A welded pedestal carries the beam of a take-out robot on top of a moulding machine. This piece is its upright middle wall, in the plane of the beam's length. It joins a foot plate and a head plate whose faces are 238.2 mm apart, and two upright end walls whose faces are 435.5 mm apart. As the robot brakes hard at the far end of its travel, the pedestal takes 2.3 kN along the beam and 2.7 kN m at its foot. Dry hall; 300 a year.

The four neighbours fix the outline, so thickness is what I have to settle. I use S235, because it welds readily to the plates around it, and cut it by laser as a plain rectangle of 435.5 x 238.2 mm.

At 4.76 mm the shear is 2,300 / (435 x 4.76) = 1.1 MPa. If the web took the whole moment alone, its section modulus of 4.76 x 435² / 6 = 150,000 mm³ would give 18 MPa. Strength would allow a thinner sheet, but this one has to be welded along all four edges to much thicker plates, and thin sheet would warp and burn through. It has no cut-outs and no holes. It is coated with the finished pedestal.

The model, in CadQuery:

```python
"""Pedestal web."""

import cadquery as cq

PLATE_5 = 4.76
PLATE_10 = 9.53
PLATE_16 = 15.88
PLATEN_TOP = 1880
WALL_X, WALL_Y = (-195, -45), (-237, 208)
BEAM_Z = (2150, 2300)
PEDESTAL_Z = (PLATEN_TOP + PLATE_16, BEAM_Z[0] - PLATE_16)
PEDESTAL = (0, 0, PLATEN_TOP)


def about(datum, piece):
    """Puts the piece's origin on this datum of its link."""
    return piece.translate(-cq.Vector(datum))


part = cq.Workplane(origin=(sum(WALL_X) / 2, WALL_Y[0] + PLATE_10, PEDESTAL_Z[0])).box(
    PLATE_5,
    WALL_Y[1] - WALL_Y[0] - PLATE_10,
    PEDESTAL_Z[1] - PEDESTAL_Z[0],
    centered=(True, False, False),
)

result = about(PEDESTAL, part)
```
